- Job: closes the opening in a drone's 2 mm top deck, through which the wiring is reached. The batteries stand on it, so it must lie flush.
- Datum: hub centre, on the deck's upper face.
- Support: four ribs, their tops 2 mm below the datum, with M4 threads at (±53, ±23).
- To be reached with it off: two terminals at (±8, -20), and eight plugs whose ends lie up to 50 mm out in x and 73 in y.
- A power module, 36 x 36 mm and centred at (0, -57), stays on the fixed deck.
- A cable guard, 35 x 10 mm outside, passes through at (0, -27).
- Room for the opening: x ±66, y -86 to +76.
- Outdoors, in showers. 100 a year.

The ribs lie 2 mm below the deck's face, so 2 mm sheet comes out flush with no step or packing. I use 6061, laser cut: every feature is a through profile, and nothing needs bending.

The outline is 120 x 152 mm, from y = -78 to +74, which reaches past the ends of the farthest plugs. A notch 44 mm wide runs in to y = -37. The fixed deck reaches into it as a shelf under the power module, so the module can stay wired while the hatch is lifted.

The guard's slot is 35.5 x 10.5 mm, which leaves 0.25 mm all round for glue. Between slot and notch stands a web of 4.75 mm. Four 4.5 mm holes take the M4 screws. The outer corners have a 20 mm radius and those of the notch 4 mm.

The part in build123d (millimetres):

```python
"""Hatch. Lies flush on the leg ribs, under the batteries, and opens the way to the main terminals and the arms' plugs.
Its underside is z = 0, so the deck's upper face is z = 2"""

from build123d import *

SIDES = (1, -1)
M4_CLEAR = 4.5
PRINT_PLAY = 0.5
PLATE_T = 2
HATCH = (120, 152)
HATCH_Y = -2
HATCH_CORNER = 20
SHELF_W, SHELF_Y, SHELF_CORNER = 44, -37, 4  # the upper plate reaches into the hatch, and carries the power module
LEG_ROOT_X = 75
BRACKET_BOLTS = (44, 46)
LOOM_Y = -27
LOOM_SLOT, LOOM_SLOT_CORNER, LOOM_GUARD_WALL = (32, 7), 2, 1.5  # passes the plugs of the units on the deck


def corners(size):
    """The four corners of a rectangular hole pattern."""
    return [(sx * size[0] / 2, sy * size[1] / 2) for sx in SIDES for sy in SIDES]


RIB_BOLTS = [(side * LEG_ROOT_X + x, y) for side in SIDES for x, y in corners(BRACKET_BOLTS)]
HATCH_BOLTS = [(x, y) for x, y in RIB_BOLTS if abs(x) < LEG_ROOT_X]


def holes(d, points):
    with BuildSketch() as pattern:
        with Locations(*points):
            Circle(d / 2)
    return pattern.sketch


def hatch_outline():
    with BuildSketch() as outline:
        with Locations((0, HATCH_Y)):
            Rectangle(*HATCH)
        with Locations((0, SHELF_Y)):
            Rectangle(SHELF_W, HATCH[1], align=(Align.CENTER, Align.MAX), mode=Mode.SUBTRACT)
        fillet(outline.vertices().filter_by(lambda v: abs(v.X) < SHELF_W), SHELF_CORNER)
        fillet(outline.vertices().filter_by(lambda v: abs(v.X) > SHELF_W), HATCH_CORNER)
    return outline.sketch


def round_loom_slot(margin):
    with BuildSketch() as slot:
        RectangleRounded(LOOM_SLOT[0] + 2 * margin, LOOM_SLOT[1] + 2 * margin, LOOM_SLOT_CORNER + margin)
    return slot.sketch


with BuildPart() as hatch:
    with BuildSketch():
        add(hatch_outline())
        with Locations((0, LOOM_Y)):
            add(round_loom_slot(LOOM_GUARD_WALL + PRINT_PLAY / 2), mode=Mode.SUBTRACT)
        add(holes(M4_CLEAR, HATCH_BOLTS), mode=Mode.SUBTRACT)
    extrude(amount=PLATE_T)

result = hatch.part
```
